- Seals one leg of a padlock's shackle where it enters the lock; two per lock, 100,000 a year.
- Datum: the leg's axis, at the top face of the metal body.
- Leg: 9.525 mm across, chromed. It slides 32 mm and, on one side, also turns. It brings out some of the low-temperature grease in which the latch is packed.
- Body: flat top with a 10 mm hole for the leg.
- Cover: its top wall lies 1.5 to 3.5 mm above the body, with a hole of 19.1 mm. The collar must not pull out through it.
- The open shackle's free end swings past 9.2 to 10.5 mm above the body and must clear the collar.
- At the turning leg it should hold the raised shackle, 130 g, from dropping, yet add little to the opening pull.
- Rain, grit and sun, -30 to +60 °C.

One ring has to seal twice: against a moving leg, and against the body. EPDM takes weather and cold, and compression moulding suits a plain turned shape with a core pin for the bore. But EPDM swells in mineral and PAO greases, and a silicone grease would swell the silicone gasket round the latch, so the latch must be packed with a low-temperature PFPE grease.

The foot is a flange 21.4 mm across and 1.8 mm thick. The cover leaves it 1.5 mm, so it is squeezed by 17% onto the body and can't pass the 19.1 mm hole.

The leg is touched only by a lip at the top, 0.6 mm thick and 1.8 mm long, with 0.6 mm of interference all round while the leg is centred. Below it the bore opens to about 12 mm, so that the lip can flex and the drag stays low. Whether that drag holds the shackle's 1.3 N is to be tested.

The interference must exceed the leg's play. That is 0.24 mm to each side in the 10 mm hole and 0.32 mm at the hole's drafted mouth. The raised leg is guided over only 26 mm, so at the lip, 8 mm up, it can lean out by 0.32 + (0.24 + 0.32) × 8 / 26 = 0.49 mm. A lip with 0.2 mm of interference would leave a gap of up to 0.29 mm on one side; with 0.6 mm, 0.11 mm of interference remains there. The lip's length keeps 1.2 mm free between the centred leg and the bore, into which it can bend. The tighter lip drags more, so the opening pull is to be tested too.

The outside tapers from 19 to 15.6 mm to shed water. The top is 8 mm above the body, at least 1.2 mm under the swinging end, even when the open shackle sinks and leans as far as its play lets it.

The model, in CadQuery:

```python
"""Collar."""

import cadquery as cq

TOP = 107
COLLAR_D = 19
COLLAR_TIP = 15.6
COLLAR_H = 4.5
LIP_T, LIP_FREE, LIP_TIGHT = 0.6, 1.8, 0.6  # tighter than the leg's play at the lip, 0.49
BAR = 9.525
HEAD = 103.5

neck, lip = TOP - HEAD, BAR / 2 - LIP_TIGHT  # a thin, free lip wipes the leg and holds the open shackle up
top, bore = neck + COLLAR_H, lip + LIP_FREE
collar = (
    cq.Workplane("XZ")
    .polyline([(bore + 0.3, 0), (10.7, 0), (10.7, 1.8), (COLLAR_D / 2, 1.8), (COLLAR_D / 2, neck), (COLLAR_TIP / 2, top),
               (lip, top), (lip, top - LIP_T), (bore, top - LIP_T - 0.2)])
    .close()
    .revolve(360, (0, 0, 0), (0, 1, 0))
    .faces(">Z")
    .edges(cq.selectors.RadiusNthSelector(-1))
    .fillet(1)
)

result = collar
```
